This is the little gold crown on a plush toy's head, which children from three up will grab and fall against: it must stand a 90 N pull upward, and 30,000 are needed a year. Heights run from its foot, which rests on a holder disc of 47 mm with a centring ring 36.4 mm across and 4 mm high, and with two 2.4 mm holes 17.4 mm either side of the axis, where the ring has gaps 5.4 mm wide. It rises through a 39.4 mm hole in the head's shell, whose front and back halves close round it, and which has two keyways at their seam, in line with the two holes, 2.2 mm wide out to a radius of 21.3 mm; the gap under the shell is a little over 3 mm at the hole and a little over 2 mm at a radius of 23.5 mm. Inside sits a sensor window of 30 mm, on a rim of 35.8 mm that is notched 4.6 mm wide over the two holes and has its top 13.1 mm up; the whole may be 28.5 mm high.

Children fall on it, so I mould it in soft TPU and paint it gold. The pull is taken by a flange of 47 mm at the foot, trapped between shell and holder. It is 3 mm thick at the stem and 2.1 mm at its rim, to follow the gap; 90 N over π × 39.2 × 3 mm² is only 0.24 MPa in shear. Two keys in the shell's keyways stop it turning.

Above the shell a band of 41 mm flares by 7 degrees into six points with 3.6 mm balls. The balls stand 1 mm inside the 1.6 mm wall, an undercut that the soft material springs off. Four jaws form the outside with its beads and jewels. The ball's neck, 1.8 by 1.6 mm, is the weak spot if someone pulls on one ball alone.

A ledge inside holds the window's rim down, and two bosses in the rim's notches take screws from the holder.

The model, in CadQuery:

```python
"""Crown. Its foot lies at z = 241.5, since z runs from the floor under the toy, and its front faces -y."""

import math
import cadquery as cq

DRAFT = 1  # degrees, on walls
RIB_DRAFT = 0.6  # degrees, on ribs, bosses and core pins
PLAY = 0.2  # running play between mouldings
SMALL_PILOT_D = 1.7
SMALL_BOSS_D = 4.4
PILOT_DEPTH = 8
CROWN_Z, CROWN_R, CROWN_FLARE, CROWN_WALL = 249.4, 20.4, 7, 1.6
POINTS, PEARL_D, PEARL_Z, POINT_NECK, VALLEY_Z = 6, 3.6, 268.2, 1.8, 257.2
BAND_Z, BAND_BEAD, RIM_BEAD = 253.4, 0.5, 0.8
JEWELS = [(0, 4.8, 3.8), (-20, 2.9, 2.7), (20, 2.9, 2.7)]  # degrees from the front, width, height
LEDGE_Z = 254.6
WINDOW_R = 15
STEM_R, STEM_Z, CROWN_KEY_R, CROWN_KEY_TOP, CROWN_SCREW_R = 19.6, 241.5, 21.1, 246.5, 17.4
HOLDER_R = 23.5
STEM_FLANGE_T = (3, 2.1)
HOLDER_COVE = 0.6


def tan(degrees):
    return math.tan(math.radians(degrees))


def crown_r(z):
    """The outside of the crown, which flares above its band."""
    return CROWN_R + max(z - BAND_Z, 0) * tan(CROWN_FLARE)


def point_outline():
    """One point of the crown, from valley to valley."""
    neck, top, foot = POINT_NECK / 2, PEARL_Z - PEARL_D / 2, (crown_r(VALLEY_Z) - CROWN_WALL) * math.sin(math.pi / POINTS) - 0.1
    bend = 0.3 * foot + 0.7 * neck
    return (
        cq.Workplane("XZ", origin=(0, -WINDOW_R, 0))
        .moveTo(foot, VALLEY_Z)
        .bezier([(bend, VALLEY_Z + 0.1), (neck, top)], includeCurrent=True)
        .lineTo(neck, PEARL_Z)
        .lineTo(-neck, PEARL_Z)
        .lineTo(-neck, top)
        .bezier([(-bend, VALLEY_Z + 0.1), (-foot, VALLEY_Z)], includeCurrent=True)
        .close()
    )


bore, ledge_top = STEM_R - 1.5, LEDGE_Z + CROWN_WALL
turns = [k * 360 / POINTS for k in range(POINTS)]

points = cq.Workplane("XY", origin=(0, 0, STEM_Z)).circle(2 * CROWN_R).extrude(VALLEY_Z - STEM_Z)
point = point_outline().extrude(CROWN_R)
for turn in turns:
    points = points.union(point.rotate((0, 0, 0), (0, 0, 1), turn))

rim_z, rim_half = CROWN_Z + RIM_BEAD, math.sqrt(RIM_BEAD**2 - 0.1**2)
crown = (
    cq.Workplane("XZ")
    # the flange at its foot lies under the head's shell, and takes a child's pull
    .moveTo(bore + 0.2, STEM_Z + HOLDER_COVE)
    .lineTo(bore + 0.2 + HOLDER_COVE, STEM_Z)
    .lineTo(HOLDER_R, STEM_Z)
    .lineTo(HOLDER_R, STEM_Z + STEM_FLANGE_T[1])
    .lineTo(STEM_R, STEM_Z + STEM_FLANGE_T[0])
    .lineTo(STEM_R, CROWN_Z)
    .lineTo(CROWN_R, CROWN_Z)
    .lineTo(CROWN_R, rim_z - rim_half)
    .threePointArc((CROWN_R - 0.1 + RIM_BEAD, rim_z), (CROWN_R, rim_z + rim_half))
    .lineTo(CROWN_R, BAND_Z)
    .lineTo(crown_r(PEARL_Z), PEARL_Z)
    .lineTo(crown_r(PEARL_Z) - CROWN_WALL, PEARL_Z)
    .lineTo(crown_r(ledge_top) - CROWN_WALL, ledge_top)
    .lineTo(WINDOW_R + PLAY, ledge_top)
    .lineTo(WINDOW_R + PLAY, LEDGE_Z)
    .lineTo(bore, LEDGE_Z)
    .close()
    .revolve(360, (0, 0, 0), (0, 1, 0))
)
band = cq.Workplane("XZ").moveTo(CROWN_R - 0.1, BAND_Z).circle(BAND_BEAD).revolve(360, (0, 0, 0), (0, 1, 0))
crown = crown.union(band).intersect(points)

pearl = cq.Workplane("XY", origin=(0, CROWN_WALL / 2 - crown_r(PEARL_Z), PEARL_Z)).sphere(PEARL_D / 2)
for turn in turns:
    crown = crown.union(pearl.rotate((0, 0, 0), (0, 0, 1), turn))

for turn, wide, high in JEWELS:
    dome = cq.Solid.makeSphere(1, angleDegrees1=0, angleDegrees2=90, angleDegrees3=360).transformGeometry(
        cq.Matrix([[wide / 2, 0, 0, 0], [0, high / 2, 0, 0], [0, 0, high / 2.4, 0]])
    )
    jewel = (
        cq.Workplane(obj=dome)
        .rotate((0, 0, 0), (1, 0, 0), 90)
        .translate((0, 0.3 - CROWN_R, BAND_Z))
        .rotate((0, 0, 0), (0, 0, 1), turn)
    )
    crown = crown.union(jewel)

boss_r, boss_high = (SMALL_BOSS_D - 0.6) / 2, LEDGE_Z - STEM_Z
pilot_r, pilot_taper = SMALL_PILOT_D / 2, PILOT_DEPTH * tan(RIB_DRAFT) / 2
for side in (1, -1):  # bosses for the holder's screws
    place = cq.Vector(side * CROWN_SCREW_R, 0, STEM_Z)
    boss = cq.Solid.makeCone(boss_r, boss_r + boss_high * tan(DRAFT), boss_high, place)
    pilot = cq.Solid.makeCone(pilot_r + pilot_taper, pilot_r - pilot_taper, PILOT_DEPTH, place)
    crown = crown.union(cq.Workplane(obj=boss)).cut(cq.Workplane(obj=pilot))

for side in (1, -1):  # keys against turning
    key = cq.Workplane(
        "XY", origin=(side * (STEM_R - 1 + CROWN_KEY_R) / 2, 0, STEM_Z + 1)
    ).box(CROWN_KEY_R - STEM_R + 1, 2, CROWN_KEY_TOP - STEM_Z - 1, centered=(True, True, False))
    crown = crown.union(key)

result = crown
```
